- Guides the moving copper stem of a vacuum interrupter and keeps it from turning, since a twist would ruin the thin bellows sealed to it.
- Datum: outer face of the lower end cap, on the axis; up is into the interrupter.
- End cap: 27 mm hole in 1.5 mm steel. The part goes in from below, over the stem, after the interrupter has been brazed.
- Bellows: 29 mm inside, starting at the cap's inner face. Its inside is open to the air.
- Stem: 22 mm across. With the contacts open, two flats 19 mm apart run from its foot, 37 mm below the datum, to 2 mm above it.
- Stroke: 9 mm upward to close, 12 mm once the contacts are worn. A clamp on the stem then comes to 4.9 mm below the datum.
- 10,000 operations without lubricant, on a stem that carries 630 A in air at 40 °C. Side load is only the stray push of a flexible connector.
- Yearly need: 450.

The guide must slide dry on soft copper, beside a warm conductor. PEEK does so without scoring the stem and keeps its stiffness when warm. It is turned, and the flats in its hole are milled. It is glued into the cap after brazing, as no plastic would survive the furnace.

- A sleeve 26.95 mm across fits the cap's hole and reaches 20 mm up, with 1 mm to spare inside the bellows. The long bore keeps the stem upright.
- The bore is 22.2 mm, 0.2 mm over the stem.
- Only the flange has flats in its hole, 19.2 mm apart. The stem's flats stay in the flange through the whole stroke, and let it turn by about 1° each way. Above, the bore is round, because the round part of the stem comes down into it.
- The flange is 40 mm across, to seat on the cap, and 3.5 mm thick. With worn contacts the clamp still passes 1.4 mm below it.

CAD program (CadQuery, mm):

```python
"""Stem guide."""

import cadquery as cq

PLAY = 0.05  # off the sleeve, which is glued into the cap's hole
SLIP = 0.2  # onto a hole that a bar slides through or is welded into
STEM_D = 22
CAP_BORE_R = 13.5
GUIDE_BORE, GUIDE_FLANGE = STEM_D + SLIP, 3.5  # the stem clamp stays clear of the flange with worn contacts
STEM_FLATS = 19
FLANGE_D, GUIDE_H = 40, 20
EDGE = 0.5

flange = cq.Workplane("XY").circle(FLANGE_D / 2).extrude(-GUIDE_FLANGE).faces("<Z").edges().chamfer(EDGE)
sleeve = cq.Workplane("XY").circle(CAP_BORE_R - PLAY / 2).extrude(GUIDE_H).faces(">Z").edges().chamfer(EDGE)

# The bore is round in the sleeve and has two flats in the flange
bore = cq.Workplane("XY").circle(GUIDE_BORE / 2).extrude(GUIDE_H)
flats = (
    cq.Workplane("XY")
    .circle(GUIDE_BORE / 2)
    .extrude(-GUIDE_FLANGE)
    .intersect(cq.Workplane("XY").box(STEM_FLATS + SLIP, FLANGE_D, 4 * GUIDE_FLANGE))
)

result = flange.union(sleeve).cut(bore).cut(flats)
```
